A fan's finger guard stands on two of these legs, so we need 400,000 a year for 200,000 fans. Each leg serves two neighbouring corners of the square frame; an identical one serves the other two.

Take the fan's axis and the frame's inlet face as datums. The fixing points lie on an 82.5 mm square, 58.3 mm from the axis. Each is a rivet with a 4.4 mm shank and an 8 mm head, which leaves 2 mm for the leg between head and frame. The frame is 92 mm square, and the leg may not overhang it.

Six rings of 1.8 mm wire lie on top of the legs, at radii of 7.6, 15, 22.4, 29.8, 37.2 and 44.6 mm. The rotor's hub turns 1.5 mm below the inlet face, so nothing may reach below that face. Keep the legs thin, because air enters here. Air is warm and may be damp.

One piece of 2 mm mild steel wire, S235, fills the rivets' grip and shades little of the inlet. It is bent flat, welded to the rings where they cross, and powder coated with them.

The wire runs from one corner toward the axis, turns through 90° and runs out to the next corner. The bend has a 6 mm radius and ends inside the smallest ring, so every weld is on straight wire. The two legs pass each other with 3 mm between them.

Each end is curled into an eye centred on its rivet. A short reverse bend before the eye keeps it in line with the leg. The eye is 5.2 mm inside, which leaves room for coating and bending error round the 4.4 mm shank, and the 8 mm head still covers the opening. Outside it is 9.2 mm, just within the frame's edge.

How far a pushed guard gives toward the hub is still to be tested.

The model, in OpenSCAD:

```openscad
// Guard leg. A wire bent square, along +x and +y, with an eye at each end.
//
// The fan's axis is z. The wire's centreline lies at z = 0, 1 mm above the frame's inlet face.

$fn = 96;

HOLE_PITCH = 82.5;
LEG_D = 2;
EYE_R = 3.6;
EYE_TURN = 305;
NECK_TURN = 60;
LEG_BEND_R = 6;
HOLE_R = HOLE_PITCH / sqrt(2);
LEG_RUN = HOLE_R - 2 * EYE_R * sin(NECK_TURN) - LEG_BEND_R;

eye_start = 270 - NECK_TURN;
run_end = LEG_BEND_R + LEG_RUN;

eps = 0.01;
eps_turn = 0.2; // degrees

// Wire bent about (x, y), counterclockwise from the angle start
module bend(x, y, radius, start, turn) {
    translate([x, y, 0])
        rotate([0, 0, start])
            rotate_extrude(angle = turn)
                translate([radius, 0])
                    circle(d = LEG_D);
}

// The leg along +x, from its eye to its straight run
module leg() {
    bend(HOLE_R, 0, EYE_R, eye_start, EYE_TURN);
    // The neck runs slightly into the eye
    bend(run_end, -EYE_R, EYE_R, 90 - NECK_TURN - eps_turn, NECK_TURN + eps_turn);
    translate([LEG_BEND_R - eps, 0, 0])
        rotate([0, 90, 0])
            cylinder(h = LEG_RUN + 2 * eps, d = LEG_D);
}

union() {
    leg();
    bend(LEG_BEND_R, LEG_BEND_R, LEG_BEND_R, 180, 90);
    // The leg along +y has x and y swapped
    mirror([1, -1, 0])
        leg();
}
```
